This cover closes the cell bay in the flat back of a toy robot and is styled as two rocket tanks. Origin: axis of the torso's M2 thread, on the back plane; z up.

- Bay opening: 44 mm wide, z 9 to 62.6. Flat back: 49 mm wide. Up to z 13 the robot's belt stands 0.8 mm out of it on both sides; the cover lies in the 46.2 mm gap between the belt's ends.
- Top frame at x ±14: edge at z 62.9, inner face 2.4 mm deep. Behind it are pockets 7.9 mm wide, up to z 64.4.
- The outer cells end at z 60.05. The cells' backs lie 0.45 mm inside the back plane.
- Pocket round the thread: up to 11.8 mm wide, z −5.2 to 7.7, 4.9 mm deep; a channel 8.6 mm wide and 3.5 mm deep joins it to the bay. The thread starts 7.9 mm deep, in a 3.6 mm well.
- At z 36.1 the box's twist lock enters: head 9 by 2 mm, neck 3.5 mm, 6 mm deep. It turns behind the surface.
- Opens only with a tool. Whatever locks it stays on the cover.
- Indoor use by children; 100,000 a year.

One screw and two hooks hold the cover, so a parent undoes a single fastener. The hooks are 7.5 mm wide and lap the frame by 1.1 mm. They are 2.5 mm high, because only 62.9 − 60.05 = 2.85 mm is free between a full-length cell and the frame.

At the bottom a cranked tab reaches into the pocket. It takes an M2 × 8 screw necked to 1.4 mm behind its thread, and a hexagonal seat on its inner side holds a thin M2 nut. The neck slides in the nut and the thread stops on it, so the undone screw stays on the cover.

The cover is moulded in ABS, 1.6 mm thick, with the tanks cored from behind. The hooks' lips can't be drawn straight, so a slide frees them. The keyhole is 9.4 by 2.3 mm with a 4 mm eye, in a raised boss that is hollow behind, where the lock's head turns clear of the cells.

The model, in CadQuery:

```python
"""Battery cover, in the whole robot's frame: the brief's origin lies at x 0, y -30.3, z 98.4. z is up, and the cover's outside faces -y."""

import math
import cadquery as cq

DRAFT = 1.0
PLAY = 0.2  # between mouldings, and in their running fits
BACK_Y = -30.3
BAY_Z = (107.4, 161)
COVER_HALF, COVER_T, COVER_Z = 22.9, 1.6, (106.2, 163.4)
COVER_Y = BACK_Y - COVER_T
HOOK_X, HOOK_W, HOOK_Y = 14, 7.5, (-27.7, -26.6)
HOOK_LIP_Z = BAY_Z[1] + 0.3  # the frame is relieved at each hook, so that it passes over a cell of the full IEC length of 50.5
TANK_X, TANK_FLAT = 11.8, 0.46  # the tanks are flattened to this share of their width
TANK = [(0, 116.3, 0), (6.6, 116.3, 0.8), (7.7, 123.2, 0), (7.2, 123.5, 0), (7.7, 127.3, 0), (6.6, 127.5, 0), (6.6, 155.3, 0), (7.2, 155.9, 0), (6.5, 156.7, 0),
        (6.4, 157.8, 0), (6.8, 158.4, 0), (6, 159, 0), (4.6, 162.3, 3), (0, 162.3, 0)]  # radius, z, blend
TANK_BUTTON_Z, TANK_BUTTON_D = 149.3, 8.4
LADDER_ZS, HOSE_Z, COVER_BELT_Z = (153.6, 156.4, 159.2), 145.4, 109.6
KEY_Z, KEY_BOSS_D, KEY_FACE_Y, KEY_SLOT, KEY_EYE_D = 134.5, 13.4, -37.3, (9.4, 2.3), 4
LEAD_SLOT = (7.4, 16.2, 110.8, 112.6)  # x0, x1, z0, z1
COVER_DRAFT = 5  # of its edge, and of the step down to its tab
TAB_Z, TAB_HALF, TAB_FACE_Y, TAB_BACK_Y, TAB_FLOOR_Y, TAB_SEAT_Y = 98.4, 4.1, -29.6, -27, -25.4, -27.6
KEEPER_AF, KEEPER_T = 4, 1  # ISO 4035 M2 in the cover's tab: the screw's neck slides in it and its thread stops on it
COVER_SCREW_D = 2


def tan(degrees):
    return math.tan(math.radians(degrees))


def rect(a0, a1, b0, b1, blend=0):
    return [(a0, b0, blend), (a1, b0, blend), (a1, b1, blend), (a0, b1, blend)]


def both(half):
    """A half outline and its mirror image; a point on the middle of a straight edge is dropped."""
    whole = [*half, *((-a, *rest) for a, *rest in half[::-1] if a)]
    return [p for k, p in enumerate(whole) if p[0] or p[1] != whole[k - 1][1]]


def inset(points, gap):
    """The outline moved inward by a gap."""
    pairs = list(zip(points, [*points[1:], points[0]]))
    turn = math.copysign(1, sum(p[0] * q[1] - q[0] * p[1] for p, q in pairs))
    inward = [cq.Vector(p[1] - q[1], q[0] - p[0]).normalized() * turn for p, q in pairs]
    out = []
    for k, (a, b, *blend) in enumerate(points):
        m, n = inward[k - 1], inward[k]
        share = gap / (1 + m.dot(n))
        move = (m + n) * share
        out.append((a + move.x, b + move.y, *(r and max(r - share * m.cross(n).z * turn, 0.2) for r in blend)))
    return out


def draw(workplane, points):
    """A closed outline of (a, b, blend), its corners blended by Bezier curves."""
    spots, blends = [cq.Vector(*p[:2]) for p in points], [p[2] if len(p) > 2 else 0 for p in points]

    def toward(k, j):
        way = spots[j] - spots[k]
        reach = blends[k] * min(1, 0.94 * way.Length / max(blends[k] + blends[j], 0.01))
        spot = spots[k] + way.normalized() * reach
        return spot.x, spot.y

    path = workplane.moveTo(*toward(0, -1))
    for k in range(len(points)):
        if k:
            path = path.lineTo(*toward(k, k - 1))
        if blends[k]:
            path = path.bezier([points[k][:2], toward(k, (k + 1) % len(points))], includeCurrent=True)
    return path.close()


def pad(points, root, tip, draft=DRAFT):
    """An outline in x and z drawn along y from root to tip, narrowing by the draft."""
    base = draw(cq.Workplane("XZ", origin=(0, root, 0)), points)
    if not draft:
        return base.extrude(root - tip)
    end = base.copyWorkplane(cq.Workplane("XZ", origin=(0, tip, 0)))
    return draw(end, inset(points, abs(tip - root) * tan(draft))).loft(ruled=True)


def plate(points, x0, x1):
    """An outline in y and z drawn along x."""
    return cq.Workplane("YZ", origin=(x0, 0, 0)).polyline(points).close().extrude(x1 - x0)


def post(d, at, root, tip, draft=0):
    """A round pad."""
    place = cq.Plane(origin=(at[0], root, at[1]), xDir=(-0.8, 0, -0.6), normal=(0, tip - root, 0))
    length = abs(tip - root)
    if draft:
        solid = cq.Solid.makeCone(d / 2, d / 2 - length * tan(draft), length)
    else:
        solid = cq.Solid.makeCylinder(d / 2, length)
    return cq.Workplane(obj=solid.moved(place.location))


def tank(x, profile):
    round_tank = draw(cq.Workplane("XZ"), profile).revolve(360, (0, 0, 0), (0, 1, 0))
    flat = cq.Matrix([[1, 0, 0, 0], [0, TANK_FLAT, 0, 0], [0, 0, 1, 0], [0, 0, 0, 1]])
    return cq.Workplane(obj=round_tank.val().transformGeometry(flat)).translate((x, COVER_Y + 0.5, 0))


def hook(x):
    half = HOOK_W / 2
    return [(BACK_Y - 0.5, HOOK_LIP_Z - 1.35), (HOOK_Y[1], HOOK_LIP_Z - 1.3), (HOOK_Y[1], BAY_Z[1] + 1.5), (HOOK_Y[0], BAY_Z[1] + 1.4), (HOOK_Y[0], HOOK_LIP_Z - 0.3), (BACK_Y - 0.5, HOOK_LIP_Z - 0.25)], x - half, x + half


def tab_outline():
    return both([(0, TAB_Z - TAB_HALF, 0), (TAB_HALF, TAB_Z - TAB_HALF, 4), (TAB_HALF, TAB_Z + TAB_HALF, 0), (0, TAB_Z + TAB_HALF, 0)])


def make_relief():
    relief = cq.Workplane()
    for x in (TANK_X, -TANK_X):
        relief = relief.union(tank(x, TANK))
        relief = relief.union(post(TANK_BUTTON_D, (x, TANK_BUTTON_Z), COVER_Y, COVER_Y - 3.1, 4))
        middle_fin = plate([(COVER_Y + 0.3, 112.3), (-36.8, 112.8), (-35.6, 127), (COVER_Y + 0.3, 127.2)], x - 1.3, x + 1.3).intersect(
            pad([(x - 1.25, 111), (x + 1.25, 111), (x + 0.8, 128), (x - 0.8, 128)], COVER_Y + 1, -38, 2))
        relief = relief.union(middle_fin)
        for side in (1, -1):
            fin = [(6, 126.5), (8.8, 125.3), (10, 114.5), (9.2, 112.8), (6, 118.5)]
            relief = relief.union(pad([(x + side * a, z) for a, z in fin], COVER_Y + 0.3, COVER_Y - 1.3, 5))
    for z in LADDER_ZS:
        relief = relief.union(pad(rect(-6.5, 6.5, z - 0.8, z + 0.8), COVER_Y + 0.3, COVER_Y - 0.8, 10))
    relief = relief.union(pad(rect(0.3 - COVER_HALF, COVER_HALF - 0.3, COVER_Z[0] + 0.3, COVER_BELT_Z, 0.5), COVER_Y + 0.3, COVER_Y - 0.5, 10))  # the belt runs on across the cover
    ribbed = [(-6.6 + 0.6 * k, 3.3 - 0.35 * (k % 2)) for k in range(23)]
    hose = (
        cq.Workplane("XY", origin=(0, COVER_Y + 1.3, HOSE_Z))
        .polyline([(-6.6, 0), *ribbed, (6.6, 0)])
        .close()
        .revolve(360, (0, 0, 0), (1, 0, 0))
    )
    relief = relief.union(hose)
    boss_plane = cq.Plane(origin=(0, COVER_Y + 0.3, KEY_Z), xDir=(-1, 0, 0), normal=(0, 0, 1))
    boss_h = COVER_Y + 0.3 - KEY_FACE_Y
    boss = draw(cq.Workplane(boss_plane), [(0, 0), (KEY_BOSS_D / 2 + 0.2, 0), (KEY_BOSS_D / 2, boss_h, 0.6), (0, boss_h)])
    relief = relief.union(boss.revolve(360, (0, 0, 0), (0, 1, 0)))
    return relief.cut(pad(rect(-30, 30, 100, 170), COVER_Y + 0.2, 0, 0))


def make_battery_cover():
    edge = both([(0, COVER_Z[0], 0), (COVER_HALF, COVER_Z[0], 0.6), (COVER_HALF, COVER_Z[1] - 0.4, 6), (0, COVER_Z[1] + 0.6, 12)])
    cover = pad(edge, BACK_Y, COVER_Y, COVER_DRAFT).union(make_relief())
    for x in (HOOK_X, -HOOK_X):
        cover = cover.cut(pad(rect(x - 2.3, x + 2.3, COVER_Z[1] - 1, 170), BACK_Y + 1, COVER_Y - 0.1, 0))
    for x in (TANK_X, -TANK_X):
        cover = cover.cut(pad(rect(x - 4.4, x + 4.4, 119, 158.5, 4), BACK_Y + 0.5, COVER_Y - 0.5, 30))  # coring
    cover = cover.cut(post(KEY_BOSS_D - 2.8, (0, KEY_Z), BACK_Y + 0.5, KEY_FACE_Y + COVER_T, DRAFT))

    # takes the twist lock of the box
    key = cq.Workplane("XZ", origin=(0, BACK_Y + 1, KEY_Z))
    cover = cover.cut(key.rect(*KEY_SLOT).extrude(10).union(cq.Workplane(key.plane).circle(KEY_EYE_D / 2).extrude(10)))
    lead = cq.Workplane("XZ", origin=((LEAD_SLOT[0] + LEAD_SLOT[1]) / 2, BACK_Y + 1, (LEAD_SLOT[2] + LEAD_SLOT[3]) / 2))
    cover = cover.cut(lead.rect(LEAD_SLOT[1] - LEAD_SLOT[0], LEAD_SLOT[3] - LEAD_SLOT[2] - 0.4).extrude(10))

    for x in (HOOK_X, -HOOK_X):
        cover = cover.union(plate(*hook(x)))
    strap = [*((y, COVER_Z[0] - (y - BACK_Y) * tan(COVER_DRAFT)) for y in (BACK_Y - 0.5, -28.4)), (-28.4, TAB_Z + 3), (TAB_BACK_Y, TAB_Z + 3), (TAB_BACK_Y, BAY_Z[0] - 0.1), (BACK_Y - 0.5, BAY_Z[0] - 0.05)]
    cover = (
        cover.union(plate(strap, 0.2 - TAB_HALF, TAB_HALF - 0.2))
        .union(pad(tab_outline(), TAB_BACK_Y, TAB_FACE_Y))
        .union(post(7, (0, TAB_Z), -27.5, TAB_FLOOR_Y))
    )
    keeper = (
        cq.Workplane("XZ", origin=(0, TAB_FLOOR_Y - KEEPER_T, TAB_Z))
        .polygon(6, (KEEPER_AF - 0.05) / math.cos(math.radians(30)))
        .extrude(-KEEPER_T - 1)
    )
    return (
        cover.cut(post(4.4, (0, TAB_Z), TAB_SEAT_Y, TAB_FACE_Y - 1))
        .cut(post(COVER_SCREW_D + PLAY, (0, TAB_Z), TAB_FLOOR_Y + 1, TAB_FACE_Y))
        .cut(keeper)
    )


result = make_battery_cover()
```
